- Two of these, one on each face of a 0.03 mm film, stiffen the short pushrod between a driven link and a wing's crank.
- The film is 1.2 mm high and bends freely for 0.5 mm at each end of the pushrod.
- Datum: the straight line along which the driven joint moves. The crank joint strays from it by -0.12 to +0.40 mm over a stroke.
- The pushrod should lean less than 30 degrees from that line.
- Neighbouring links leave room for at most 0.37 mm of stiff length.
- Load: 0.2 N end to end, reversing at 280 Hz.
- Pieces this small can't be handled one at a time.
- 80 a year.

Length is the one real choice. The joints act at the middle of each free 0.5 mm, so the pushrod works over the stiff length plus 0.5. To lean less than 30 degrees with 0.40 mm of offset it needs 0.80 mm, or 0.30 of plate; the neighbours allow 0.37. I take 0.35, which gives 0.85 mm and a lean of 28 degrees at worst.

The plate is a plain rectangle as high as the film, 1.2 mm, so that the film is gripped along its whole edge. At 0.09 mm thick, a pair carries 0.2 / (2 x 0.09 x 1.2) = 0.9 MPa.

It is phenolic laminate. The laser cuts only its two joint edges at first; the piece stays in its sheet while the stack is pinned and pressed, and the last cut frees the whole linkage.

CAD program (CadQuery, mm):

```python
"""Coupler plate, one face of the pushrod, drawn flat: x runs along the pushrod from the plate's edge at the driven joint, 0.25 from that joint's middle, and y is the height."""

import cadquery as cq

PLATE_T = 0.09  # of each plate, one on each face of the film
LINK_H = 1.2
COUPLER_L = 0.35

result = cq.Workplane("XY").box(COUPLER_L, LINK_H, PLATE_T, centered=(False, True, False))
```
